Behind a dry transformer's core, steel tie plates link the upper and lower clamps and earth the upper one. One pin is needed at each end of a plate. Zero is the plate's face against the clamp.

- Plate: 6.35 mm thick, with a 29 mm hole countersunk at 90° to 37 mm from the back. An insulating board covers the back, so the pin must end flush there.
- Clamp web: 7.94 mm thick, hole 30 mm, lying on the plate's face.
- A loose disc covers the web's hole from outside. An M12 bolt through it, tightened to 80 N m (35 kN), must squeeze the web onto the plate. The bolt's tip reaches 4.3 mm behind zero.
- 11 kN acts across the pin, from web to plate.
- A coil is lowered past before the upper clamp is fitted, with 8.7 mm free in front of the plate.
- Make 1,800 a year, for a dry room.

The pin has to carry a sideways load and also anchor a bolt that pulls it forward. I turn it from S355, with a countersunk head so that the plate itself holds it against the bolt.

The head is 34.925 across and tapers at 90° to the 28.575 shank. The bolt's 35 kN shears it over π x 28.575 x 4.21 = 378 mm², or 93 MPa. The weld in the groove round the head only has to stop the pin turning, and is dressed flush.

The shank ends at 7.5, which is 0.44 inside the web's outer face. The disc therefore bears on the web and not on the pin, and the joint closes metal to metal for the earth. It also leaves 1.2 for the passing coil. Behind its 1 mm chamfer the shank bears on 6.5 of web: 11,000 / (28.575 x 6.5) = 59 MPa.

The M12 thread runs right through, and the bolt engages 11.8 of it. It is tapped after welding, so heat can't distort it.

The part in OpenSCAD (millimetres):

```openscad
// Tapped tie pin.

$fn = 96;

INCH = 25.4;
PLATE = INCH / 4;
PIN_D = 1.125 * INCH;
EDGE_BREAK = 1;
TAPPED_PIN_L = 7.5;
PIN_THREAD = 12;
PIN_HEAD_D = 1.375 * INCH;
SINK_D = 37;
PIN_HEAD_H = (SINK_D - PIN_D) / 2;

neck = PIN_HEAD_H - PLATE;
rim = (SINK_D - PIN_HEAD_D) / 2 - PLATE;
eps = 0.01;

module pin() {
    difference() {
        rotate_extrude()
            polygon([
                [0, -PLATE],
                [PIN_HEAD_D / 2, -PLATE],
                [PIN_HEAD_D / 2, rim],
                [PIN_D / 2, neck],
                [PIN_D / 2, TAPPED_PIN_L - EDGE_BREAK],
                [PIN_D / 2 - EDGE_BREAK, TAPPED_PIN_L],
                [0, TAPPED_PIN_L]
            ]);
        translate([0, 0, -PLATE - eps])
            cylinder(d = PIN_THREAD, h = PLATE + TAPPED_PIN_L + 2 * eps);
    }
}

pin();
```
